Inside a greased planetary gearbox, three steel planet gears turn on fixed hardened pins. The piece wanted is the bearing between gear and pin.

- Pin: 5 mm diameter, hardened and ground.
- Gear: bore 7.00 mm, width 9.5 mm. The piece turns with the gear.
- The gear runs between two flat faces with 0.1 mm of play at each end; the piece must not rub on them.
- Load: 93 N continuous, 300 N peak, across the pin.
- Speed on the pin: 320 rpm, both ways.
- Running play on the pin: about 0.05 mm, once fitted.
- Greased for life.
- 1,200 a year, three in each gearbox.

Slow turning under grease with a hardened pin suits a plain phosphor bronze bush. At 300 N the pressure is 300 / (5 × 9.1) = 6.6 MPa, and the sliding speed is only 84 mm/s.

The outside is 7.025 mm, for a light press into the 7 mm gear. Pressing squeezes the bore by about 0.02 mm, so it is cut at 5.07 mm and closes to 5.05, which leaves the play asked for without reaming afterwards. Seat and bore are turned in one chucking, because any runout between them would go straight into the gear mesh.

The length is 9.1 mm, 0.2 mm short of the gear at each end, so the hardened gear touches the side faces first. Small chamfers on the outside start the press, and those in the bore let the pin in.

The part in CadQuery (millimetres):

```python
"""Planet bush."""

import cadquery as cq

PIN_D = 5
PLANET_BORE = 7
PLANET_BUSH_L = 9.1
PLANET_PRESS, PLANET_PLAY, BORE_CLOSURE = 0.025, 0.05, 0.02  # a bush is bored over size by what its press fit takes back

result = (
    cq.Workplane("XY")
    .circle((PLANET_BORE + PLANET_PRESS) / 2)
    .extrude(PLANET_BUSH_L)
    .faces("<Z or >Z")
    .edges()
    .chamfer(0.3)
    .faces(">Z")
    .workplane()
    .hole(PIN_D + PLANET_PLAY + BORE_CLOSURE)
    .faces("<Z or >Z")
    .edges(cq.selectors.RadiusNthSelector(0))
    .chamfer(0.2)
)
```
